Where a servo's lead leaves its case, we need a seal that keeps out splashes and stops a tug from reaching the solder joints.

Datum: the case's end face, at the foot of the wire slot. The slot is 5.6 mm wide and 3.7 high. It is open at the foot until a cover closes it. The wall is 2.0 thick at the slot, but only 1.2 below height 1.4, where it makes room for a circuit board. Its inner face curves round an axis 10 mm inside the end face.

Three wires, each 1.3 across, pass side by side at height 2.1. Inside, a circuit board's edge starts 1.4 from the end face, at heights 0.6 to 1.4. A sealing ring crosses 0.6 inside the end face, below height 0.4.

The lead is bent in all directions in use. The grommet goes in from the foot, with the wires already threaded. One per servo, 4,000 a year.

It has to be squeezed to seal, so I mould it in silicone. The neck is 6.3 x 4.2, an eighth larger than the slot each way, and the cover presses it home. Each wire has its own 1.15 hole, tight on its 1.3 jacket, at 1.5 pitch. Three pins of a side core form the holes, and the mould parts at the wires' height.

Two flanges hold it against a tug. The outer one is 8 x 4.7 and 1.3 thick. The inner one is 7.6 wide and 1 thick, and follows the wall's curve. It exists only from the wires' middle upward, because the board lies below. There the neck ends 1.2 inside the end face, 0.2 short of the board. A lower step leaves the sealing ring its way.

Outside, a nose 3.7 long tapers from 5.6 x 2.8 to 5.1 x 2.4, so that the wires bend gradually.

The model, in build123d:

```python
"""Grommet. Origin: on the case's end face, at the foot of the slot."""

from build123d import *

CASE_L = 40
OUTPUT_X = -10
ROOM_W = 17.6
INNER_W = 16
REBATE_W, REBATE_H = 0.6, 0.4  # squeezes the seam ring by a fifth
SLOT_H = 3.7
LEAD_PADS = [(-14.4, y) for y in (-1.8, 0, 1.8)]
WIRE_H = 2.1
FLANGE_W, FLANGE_H, FLANGE_T, FLANGE_DROP = 8, 4.7, 1.3, 0.7
NOSE_L, NOSE_ROOT, NOSE_TIP, NOSE_R = 3.7, (5.6, 2.8), (5.1, 2.4), 0.7
KEEPER_W, KEEPER_T, KEEPER_H = 7.6, 1, 4.5  # inner flange
NECK_W, NECK_H = 6.3, 4.2  # the slot and the cover squeeze it by an eighth
WIRE_PITCH, WIRE_WAY_D = 1.5, 1.15  # each wire is gripped in a hole of its own


def level(z):
    return Plane.XY.offset(z)


axis_x = CASE_L / 2 + OUTPUT_X
with BuildPart() as grommet:
    # Neck and inner flange follow the case's wall, and leave room for the board and the seam ring
    with Locations((0, 0, SLOT_H / 2)):
        Box(axis_x, NECK_W, NECK_H, align=(Align.MIN, Align.CENTER, Align.CENTER))
    with BuildSketch(level(WIRE_H)):
        with Locations((axis_x, 0)):
            Circle(INNER_W / 2)
        Rectangle(2 * axis_x, KEEPER_W, mode=Mode.INTERSECT)
    extrude(amount=KEEPER_H - WIRE_H)
    with Locations((axis_x, 0)):
        for radius, height in ((INNER_W / 2 - KEEPER_T, KEEPER_H), (ROOM_W / 2, WIRE_H), (ROOM_W / 2 + REBATE_W, REBATE_H)):
            Cylinder(radius, 2 * height, mode=Mode.SUBTRACT)
    # Outer flange and tapered nose
    with BuildSketch(Plane.YZ):
        with Locations((0, FLANGE_H / 2 - FLANGE_DROP)):
            RectangleRounded(FLANGE_W, FLANGE_H, NOSE_R / 2)
    extrude(amount=-FLANGE_T)
    for x, (width, height) in ((-FLANGE_T, NOSE_ROOT), (-FLANGE_T - NOSE_L, NOSE_TIP)):
        with BuildSketch(Plane.YZ.offset(x)):
            with Locations((0, WIRE_H)):
                RectangleRounded(width, height, NOSE_R)
    loft()
    with BuildSketch(Plane.YZ):
        with Locations((0, WIRE_H)):
            with GridLocations(WIRE_PITCH, 0, len(LEAD_PADS), 1):
                Circle(WIRE_WAY_D / 2)
    extrude(amount=axis_x, both=True, mode=Mode.SUBTRACT)

result = grommet.part
```
